A rover's power switch and charging socket need a common panel on its flat, upright tail. The panel is fitted with both before it goes on.

Requirements, from the middle of the tail's window:
- The window is 26 mm wide and 12.6 mm high. Holes of 1.9 mm lie 15.2 mm to its left and right, one in each half of the body.
- The rocker switch needs a cut-out of 13.5 x 8.5 mm and snaps behind a panel 2 mm thick. Its rim is 15 x 10.5 mm.
- The charging socket has an M8 thread, a 10 mm flange outside and a nut inside, 10 mm across its flats and 2 mm thick.
- Two round motors lie behind the window, from 9.7 mm inside the tail's face at the window's top edge, and from 12 mm at the height of the switch's tabs. The gap between them is 10.4 mm wide, and its middle lies 2.8 mm to the right, seen from outside.
- The switch's two tabs, one at its middle and one 5 mm to the side, reach 14.5 mm inside the tail's face and have to stand in that gap.
- Screw heads are 4.2 mm across.
- A thumb presses the switch with up to 10 N.
- The flat of the tail reaches 14.5 mm up, and 8.5 mm down to the belly's hatch.
- Indoor use, 20 a year.

Everything has to fit in one row between two screws 30.4 mm apart. Seen from outside, I put the switch 5.3 mm to the right and the socket 7.6 mm to the left. That leaves 0.4 mm between rim and flange, and at least 0.3 mm to the screw heads.

With its second tab toward the socket, the switch's tabs stand 2.3 mm clear of each motor. The plate's holes also let it go on turned half round, but then a tab runs into a motor, so check the sides before driving the screws.

The socket's nut has 5.4 mm to the window's end. A flat, 5 mm out, clears it; a corner, 5.8 mm out, doesn't. Hold the nut with a flat toward the near screw hole and tighten by turning the socket.

The switch's snaps set the thickness at 2 mm. The weakest section is beside its cut-out, where 6.5 mm of width remains. A rocker is pressed at its end, and the inner end lies midway between the screws. With 10 N there and support only at the screws, the moment is 10 x 30.4 / 4 = 76 N mm and the bending stress is 76 / 4.33 = 17.5 MPa, which solid PETG bears. The plate also rests on the window's edges, so the real stress is lower.

It is printed flat and solid, so bending pulls along the layers. The outline is 36 x 15 mm with 5 mm corners, and covers the window by 1.2 mm above and below. The socket's hole is 8.2 mm, the screw holes are 2.4 mm, and the outer edge has a 0.3 mm chamfer.

The model, in CadQuery:

```python
"""Switch plate, about the middle of the window.

Its back lies on z = 0. On the rover y points down, so the switch, at -x, sits on the right seen from outside.
"""

import cadquery as cq

FIT = 0.2  # play of the socket in its hole, across the diameter
BOARD_CLEAR = 2.4
PLATE_L = 36
PLATE_W = 15
PLATE_T = 2
PLATE_SCREW, ROCKER_AT, JACK_AT = 15.2, -5.3, 7.6
ROCKER_CUT = (13.5, 8.5)
JACK_D = 8
PLATE_HOLES = [(-PLATE_SCREW, 0), (PLATE_SCREW, 0)]

plate = (
    cq.Workplane("XY")
    .box(PLATE_L, PLATE_W, PLATE_T, centered=(True, True, False))
    .edges("|Z")
    .fillet(5)
    .faces(">Z")
    .edges()
    .chamfer(0.3)
    .faces(">Z")
    .workplane(origin=(0, 0, PLATE_T))
    .pushPoints([(ROCKER_AT, 0)])
    .rect(*ROCKER_CUT)  # KCD11 cut-out
    .cutThruAll()
    .pushPoints([(JACK_AT, 0)])
    .hole(JACK_D + FIT)  # M8 panel socket
    .pushPoints(PLATE_HOLES)
    .hole(BOARD_CLEAR)
)

result = plate
```
